Between the elbow and the wrist of a desktop arm, two 4 mm side plates run 30 mm apart, and only one of them is pushed by the drive. This part ties them together near their lower edge, 102 mm ahead of the elbow axis and 3.2 mm above the line from elbow to wrist; the plates' edge lies 4.7 mm below the part's axis, and nothing may hang below it. It has to pass half of the drive's 3.6 N·m peak to the other plate, reckoned from the elbow. The plates have 2.4 mm holes for M2 × 10 cap screws, and the yearly need is ten.

Reckoned from the elbow, 1.8 N·m at 102 mm is 18 N across the tie. That is little, so the space below decides the diameter: 6 mm leaves the bar 1.7 mm inside the plates' lower edge.

It is turned from aluminium 6061-T6 and faced to 30 mm, which sets the gap between the plates. With both ends clamped, 18 N bends it by 18 × 15 = 270 N·mm. The threaded end has a section modulus of 21 mm³, so the stress is about 13 MPa.

Each end takes an M2 thread 7 mm deep. The screws enter 6 mm past the plate, three times their diameter, and do not reach the bottom. The rims have 0.3 mm chamfers, so the plates seat on flat metal.

CAD program (CadQuery, mm):

```python
"""Forearm tie. z runs along its axis, from the inner face of one plate to that of the other."""

import cadquery as cq

EDGE = 0.3  # chamfer on the rims
PITCH = {2: 0.4, 2.5: 0.45, 3: 0.5, 4: 0.7, 5: 0.8}
FORE_GAP = 30
TIE_D = 6
FOREARM_TIE = (TIE_D, FORE_GAP, 2, 7)


def tapped(d, depth):
    """A blind thread below z = 0, with the drilled room under it."""
    core, floor = (d - PITCH[d]) / 2, -depth - 3 * PITCH[d]
    return (
        cq.Workplane("XZ")
        .polyline([(0, 0), (0, floor - 0.6 * core), (core, floor), (core, -depth), (d / 2, -depth), (d / 2, 0)])
        .close()
        .revolve(360, (0, 0), (0, 1))
    )


def tapped_bar(outside, length, thread, depth, far_thread=None):
    """A round bar with a thread in each end."""
    return (
        cq.Workplane("XY")
        .circle(outside / 2)
        .extrude(length)
        .edges("%CIRCLE")
        .chamfer(EDGE)
        .cut(tapped(thread, depth).rotate((0, 0, 0), (1, 0, 0), 180))
        .cut(tapped(far_thread or thread, depth).translate((0, 0, length)))
    )


result = tapped_bar(*FOREARM_TIE)
```
